Between a robot's roll drive and its wrist fork sits a hollow link, turning ±180° in a dusty hall. Measure from the end face of the drive's hub: the hub has a Ø104 spigot that stands 8 mm out of its shoulder, eight M6 threads on Ø54 (from 22.5°, evenly spaced) and a Ø6 pin on the same circle at 0°. A Ø26 cable sleeve lies loose in the hub, its Ø36 flange flush with the end face, and the link must keep it in. A steel ring, Ø67 outside, Ø38 inside and 4 mm thick, goes under the heads of the hub's screws. The fork's face is 169 mm ahead. It has a Ø96 spigot 4 mm long, eight Ø6.6 holes on Ø124, 7° either side of 69°, 111°, 249° and 291°, and a Ø6 dowel on that circle at 30°. All angles run anticlockwise, seen from the fork. A Ø14 cable bundle with 11 × 10 mm connectors runs through the middle. The drive's end sees up to 500 N m of bending and 140 N m of twist. Build 400 a year.

I cast it in A356 round a single core, then turn and drill it. The tube is Ø82 with a Ø68 bore. Leaving its four ribs out, 500 N m gives 500,000 / 28,500 = 18 MPa, so stiffness and screw room set the size, not strength. The bore lets the eight hub screws, whose heads reach Ø64, and their Ø67 ring go in from the front.

They clamp a 14 mm floor with a Ø26 cable hole. At 10 kN each they hold 8 × 10 × 0.15 × 27 = 324 N m by friction, over twice the twist. That needs the steel ring: bare heads would press on the casting with 10,000 / 44 = 227 MPa, and A356 yields at about 200 MPa at best. The rear flange goes 6 mm over the hub's spigot, 2 mm short of its shoulder, so only the floor seats.

Both spigot bores must share an axis. The first chucking grips cast skin and turns the front bore together with a Ø146 band; the second grips that band and turns the rear.

CAD program (CadQuery, mm):

```python
"""Forearm tube. The origin is on its rear face, 6 mm behind the hub's end face; x runs ahead to the fork, and angles run from +y toward +z."""

import math
import cadquery as cq

STOCK = 3  # machining stock on castings
BLEND = 4  # where the walls of a casting meet
LEAD = 0.5  # lead-in chamfer of seats and spigots
PITCH = {3: 0.5, 4: 0.7, 5: 0.8, 6: 1, 8: 1.25, 10: 1.5, 12: 1.75, 16: 2}
CLEAR = {3: 3.4, 4: 4.5, 5: 5.5, 6: 6.6, 8: 9, 10: 11, 12: 13.5, 16: 18}


def polar(r, angle):
    return r * math.cos(math.radians(angle)), r * math.sin(math.radians(angle))


def spaced(count, first=0):
    return [first + k * 360 / count for k in range(count)]


def circle_of(pcd, angles):
    return [polar(pcd / 2, a) for a in angles]


DOWEL = (6, 16)
J4_OUT_Z = 25
HUB_PCD = 54
J4_SEAT = 143
SLEEVE_D = 26
J4_HUB_SPIGOT = 104
J4_HUB_T = 13
J4_OUT = J4_SEAT + J4_OUT_Z
TUBE_X, TUBE_L, TUBE_D, TUBE_BORE, TUBE_FLOOR = 175, 175, 82, 68, 20
TUBE_REAR_D, TUBE_REAR_T, TUBE_FRONT_D, TUBE_FRONT_T, TUBE_BAND_D, TUBE_BAND_T = 138, 14, 141, 30, 146, 14
RIB_R, RIB_T, TUBE_RIM_T = 57, 13, 7
JOINT_SPIGOT, JOINT_SPIGOT_L, JOINT_PCD, JOINT_PIN = 96, 4, 124, 30
JOINT_PAIRS, JOINT_SPREAD = [69, 111, 249, 291], 7  # the screws stand above and below the fork, where a driver passes it
JOINT_BOLTS = [a + way * JOINT_SPREAD for a in JOINT_PAIRS for way in (-1, 1)]
TUBE_RECESS = J4_OUT + J4_HUB_T - TUBE_X


def across(x):
    """Workplane in y and z; a positive extrusion runs toward +x."""
    return cq.Workplane("YZ", origin=(x, 0, 0))


def outline(points):
    """A polygon of (x, y), each with a corner radius if it has one."""
    corners = [p[:2] for p in points]
    shape = cq.Sketch().polygon([*corners, corners[0]])
    for x, y, *radius in points:
        if radius:
            shape = shape.vertices(cq.selectors.NearestToPointSelector((x, y, 0))).fillet(radius[0]).reset()
    return shape


def turned(points):
    """A solid of revolution about x through (radius, x), each with a corner radius if it has one."""
    return cq.Workplane("ZX").placeSketch(outline(points)).revolve(360, (0, 0, 0), (0, 1, 0))


def tube_bores():
    """The tube's machined inside, from its rear: radius, x."""
    pilot, recess = J4_HUB_SPIGOT / 2, JOINT_SPIGOT / 2
    rear = [(pilot + LEAD, 0), (pilot, LEAD), (pilot, TUBE_RECESS), (SLEEVE_D / 2, TUBE_RECESS), (SLEEVE_D / 2, TUBE_FLOOR)]
    front = [(TUBE_BORE / 2, TUBE_FLOOR), (TUBE_BORE / 2, TUBE_L - 22), (recess - 4, TUBE_L - JOINT_SPIGOT_L - 1), (recess, TUBE_L - JOINT_SPIGOT_L - 1), (recess, TUBE_L - LEAD), (recess + LEAD, TUBE_L)]
    return rear + front


def tube_bands():
    """The end faces and the turned rims of the rear and the front flange: radius, x. They run true with the bores, and the tube is held by them."""
    rear, band = TUBE_REAR_D / 2, TUBE_BAND_D / 2
    clear = band + 2 * STOCK
    return [
        (rear - LEAD, 0), (rear, LEAD), (rear, TUBE_RIM_T + 1), (clear, TUBE_RIM_T + 1),
        (clear, TUBE_L - TUBE_BAND_T - 2), (band, TUBE_L - TUBE_BAND_T - 2), (band, TUBE_L - LEAD), (band - LEAD, TUBE_L),
    ]


def tube_casting():
    r, rear, front, band = TUBE_D / 2, TUBE_REAR_D / 2, TUBE_FRONT_D / 2, TUBE_BAND_D / 2
    back = TUBE_L - TUBE_FRONT_T
    body = turned([
        (0, -STOCK - 1),
        (rear + STOCK, -STOCK + 0.5),
        (rear + STOCK, TUBE_RIM_T),
        (rear - 2, TUBE_RIM_T + 0.5, 2),
        (rear - 2, TUBE_REAR_T, 3),
        (r, TUBE_REAR_T + 2, 5),
        (r, back - 3, 5),
        (front, back, 4),
        (front, TUBE_L - TUBE_BAND_T - 1, 2),
        (band + STOCK, TUBE_L - TUBE_BAND_T, 1.5),
        (band + STOCK, TUBE_L + STOCK - 0.5),
        (0, TUBE_L + STOCK + 1),
    ])

    # four ribs
    rib = outline([(r - 4, -RIB_T / 2 - 0.7), (RIB_R, -RIB_T / 2, 2.5), (RIB_R, RIB_T / 2, 2.5), (r - 4, RIB_T / 2 + 0.7)])
    turns = [cq.Location(cq.Vector(0, 0, 0), cq.Vector(0, 0, 1), a) for a in spaced(4)]
    ribs = across(TUBE_REAR_T - 2).placeSketch(*[rib.moved(turn) for turn in turns]).extrude(back - TUBE_REAR_T + 4)

    def at_rib_foot(edge):
        """Straight along the tube's wall, or curved where a rib runs into a flange."""
        if edge.geomType() == "LINE":
            middle = edge.Center()
            return abs(math.hypot(middle.y, middle.z) - r) < 0.01
        return edge.geomType() != "CIRCLE"

    return body.union(ribs).edges().filter(at_rib_foot).fillet(BLEND - 1)


tube = (
    tube_casting()
    .intersect(turned([(0, 0), *tube_bands(), (0, TUBE_L)]))
    .cut(turned([(0, 0), *tube_bores(), (0, TUBE_L)]))
)

# screws and dowel of the hub
tube = (
    tube.copyWorkplane(across(TUBE_RECESS))
    .pushPoints(circle_of(HUB_PCD, spaced(8, 22.5)))
    .circle(CLEAR[6] / 2)
    .cutBlind(TUBE_FLOOR - TUBE_RECESS)
)
for d, depth in [(DOWEL[0], 9), (DOWEL[0] - 0.2, 10.5)]:
    tube = tube.copyWorkplane(across(TUBE_RECESS)).pushPoints(circle_of(HUB_PCD, [0])).circle(d / 2).cutBlind(depth)

# threads and dowel of the fork; threads are plain, at their major diameter
tube = (
    tube.copyWorkplane(across(TUBE_L))
    .pushPoints(circle_of(JOINT_PCD, JOINT_BOLTS))
    .hole(6, 15)
    .pushPoints(circle_of(JOINT_PCD, JOINT_BOLTS))
    .hole(6 - PITCH[6], 15 + 3 * PITCH[6])
    .pushPoints(circle_of(JOINT_PCD, [JOINT_PIN]))
    .hole(6, 9)
    .pushPoints(circle_of(JOINT_PCD, [JOINT_PIN]))
    .hole(6 - 0.2, 10.5)
)

result = tube
```
